Each side of a tilting and sliding sunroof pane hangs on a part that links it to the guide rail. With y from the pane's front corner and z from the underside of the rail's track, this part carries 6 mm pins at y = 60, z = 23 and y = 380, z = 9, pointing outward. A plastic slider turns on each pin; its two 3.5 mm pegs, 12 mm ahead of and behind the pin, enter the part, which must turn 2.5 degrees against them but hold them within 4. The pane's edge member is fixed by M5 screws from inside at y = 110, 300 and 495, z = 21.5. There is 6 mm of width, a gutter below z = 3, and the pane's surround above z = 34. Open, the 13 kg pane reaches to y = 1,086 behind the pins, on 2 g bumps. The product uses two, so 60,000 a year, in damp.

This is a flat plate loaded on edge, so it is blanked from strip and drilled. S355, 5 mm thick, fits the 6 mm space, gives M5 screws a full thread without nuts, and holds the pressed pins. Zinc protects it.

It runs from y = 41 to 515 and z = 14 to 32. Under the rear pin a keel drops to z = 3.2, just above the gutter, to surround the pin and both peg holes; its sides slope so that the depth changes gradually.

Behind the keel the plate is 18 mm deep. One side carries 0.114 N/mm at 2 g over 670 mm: 25.6 N·m. The plate alone sees 25,600/(5 × 18²/6) = 95 MPa.

The pin holes are reamed to 6 mm for a press fit. The peg holes are 4.8 mm: 0.65 mm of play at 12 mm lets a slider turn about 3 degrees, enough for the tilt and little more.

CAD program (CadQuery, mm):

```python
"""Carrier."""

import cadquery as cq

PLAY = 0.2
EAR_Y = (110, 300, 495)
EAR_Z = 21.5
EAR_BOTTOM = 14
TRACK_Z = 18
PIVOT_Y = 60
CAM_Y = 380
LIFT = 14
PIN_D = 6
SLIDER_Z = (-4.9, 6.8)
PEG_Y = 12
PEG_HOLE = 4.8
CARRIER_T = 5
CARRIER_Y = (41, 515)
CARRIER_TOP = 32
KEEL = (18, 5.8)
PIVOT_Z = TRACK_Z - SLIDER_Z[0] + PLAY / 2
CAM_Z = PIVOT_Z - LIFT
PINS = (PIVOT_Y, PIVOT_Z), (CAM_Y, CAM_Z)
PEGS = [(y + s * PEG_Y, z) for y, z in PINS for s in (-1, 1)]


def carrier_corners():
    (front, rear), (half, keel) = CARRIER_Y, (KEEL[0], CAM_Z - KEEL[1])
    return [(front, EAR_BOTTOM), (CAM_Y - 2 * half, EAR_BOTTOM), (CAM_Y - half, keel), (CAM_Y + half, keel), (CAM_Y + 2 * half, EAR_BOTTOM),
            (rear, EAR_BOTTOM), (rear, CARRIER_TOP), (front, CARRIER_TOP)]


carrier = (
    cq.Workplane("YZ")
    .polyline(carrier_corners())
    .close()
    .extrude(CARRIER_T / 2, both=True)
    .edges("|X")
    .fillet(4)
)
for d, places in ((PIN_D, PINS), (PEG_HOLE, PEGS), (5, [(y, EAR_Z) for y in EAR_Y])):  # the last are M5
    carrier = carrier.cut(
        cq.Workplane("YZ").pushPoints(places).circle(d / 2).extrude(CARRIER_T, both=True)
    )

result = carrier
```
